- Presses mains conductors onto the floor of a terminal's round wire bore. 500,000 a year, five to a charger.
- Datum: the bore's floor, on the screw's axis; z points toward the electrician.
- Wire bore: 8.5 mm across, at right angles to the screw.
- Thread in the terminal: M8 × 1, 7 mm core, full from z 8.5 to z 15.
- Above it, a plastic housing has its ceiling at z 16.3, with a 5.3 mm hole for the key. The screw has to stay captive beneath.
- Conductors: from 1.5 mm² up to one of 16 mm², about 5.1 mm thick, which must slide in under the backed-out screw. No strand may escape past it.
- Tightening torque: 5 Nm.
- Surroundings: an unsealed outdoor wiring bay, −30 to +40 °C.

The screw must reach the floor for thin wires, yet back out far enough for thick ones, without leaving its housing. A length of 10.5 mm does both. With its tip on the floor, 2 mm of it is still in full thread. Backed out to the ceiling, it leaves 16.3 − 10.5 = 5.8 mm for a 5.1 mm conductor.

The nose is a ball of R4 in a bore of R4.25. Pressed right down, it leaves only about 0.1 mm on either side at 2 mm above the floor, so strands cannot slip past. The ball ends at 6.9 mm across, which passes the 7 mm core, and the thread starts 3 mm from the tip.

There is no head. A 4 mm hexagon socket, 4 mm deep, takes the key through the 5.3 mm hole, which the 8 mm screw cannot pass.

Boron steel is cold headed in two blows, as nothing is undercut. The thread is rolled, and the screw is hardened and zinc-plated against the damp.

CAD program (OpenSCAD, mm):

```openscad
// Terminal screw. Its ball nose fills the wire's bore and reaches the floor, so that no strand escapes

$fn = 96;

CLAMP_D = 8;
CLAMP_L = 10.5;
CLAMP_KEY = 4;
DOME_ANGLE = 60;
THREAD_START = 3;
KEY_DEPTH = 4;
eps = 0.01;

// A point [r, z] of the terminal screw's nose, so many degrees from its tip.
function dome(angle) = CLAMP_D / 2 * [sin(angle), 1 - cos(angle)];

module screw() {
    difference() {
        rotate_extrude()
            polygon(concat(
                [for (i = [0:24]) dome(DOME_ANGLE * i / 24)],
                [[CLAMP_D / 2, THREAD_START], [CLAMP_D / 2, CLAMP_L], [0, CLAMP_L]]
            ));
        // Hex socket, CLAMP_KEY across its flats
        translate([0, 0, CLAMP_L - KEY_DEPTH])
            cylinder(r = CLAMP_KEY / 2 / cos(30), h = KEY_DEPTH + eps, $fn = 6);
    }
}

screw();
```
